- Clamps a small disc onto the axle of a slide holder's finger. The finger's weight, 0.2 N, hangs on it, and it swings 30° with the finger.
- Datum: the seat under the head (z = 0).
- Disc: a recess 6.4 across and 0.9 deep for the head; below the seat, a 2.7 bore through 0.6 of metal.
- Axle: brass, threaded M2.5 x 0.45 from z -0.6 to -5.3, where it ends flush with the finger's underside. Nothing may come out there.
- The head must lie below the disc's top face and turn with a plain screwdriver.
- It is in plain sight beside the specimen, and is wiped with alcohol.
- Needed: 400 a year.

Only 0.9 is free for the head, and a standard slotted M2.5 head is higher. So I turn this screw from 303, with a head 6 across and 0.8 high. It lies 0.1 under the disc's face and has 0.2 of play round it in the recess. The slot is 1 wide and 0.4 deep, which leaves as much metal below it. That is shallow, but the screw needs little torque.

The shank is 4 long and ends 1.3 short of the axle's lower end. Under the head it is relieved to 1.9 over 1.5, so that the thread runs out cleanly and the head can seat. Between the relief and the pointed end about 2.2 of full thread remains, nearly five turns in brass, which is ample for a load of 0.2 N.

The finger's swing could work the screw loose, so it goes in with thread locker.

CAD program (OpenSCAD, mm):

```openscad
// Pivot screw.

$fn = 96;
eps = 0.01;

pivot_head = [6, 0.8];
pivot_slot = [1, 0.4];
pivot_screw_l = 4;
pivot_relief = [1.9, 1.5];

r = pivot_head[0] / 2;
high = pivot_head[1];
root = pivot_relief[0] / 2;
relief = -pivot_relief[1];

// A block between the limits x, y and z.
module block(x, y, z) {
    translate([x[0], y[0], z[0]])
        cube([x[1] - x[0], y[1] - y[0], z[1] - z[0]]);
}

function both(size, middle = 0) = [middle - size / 2, middle + size / 2];

// A body of revolution about z through the corners [r, z].
module turned(corners) {
    rotate_extrude() polygon(corners);
}

difference() {
    turned([
        [0, -pivot_screw_l],
        [root, -pivot_screw_l],
        [1.25, 1.25 - root - pivot_screw_l],
        [1.25, relief],
        [root, relief],
        [root, 0],
        [r, 0],
        [r, high - 0.2],
        [r - 0.2, high],
        [0, high]
    ]);
    block(both(pivot_slot[0]), both(2 * r + 2 * eps), [high - pivot_slot[1], high + eps]);
}
```
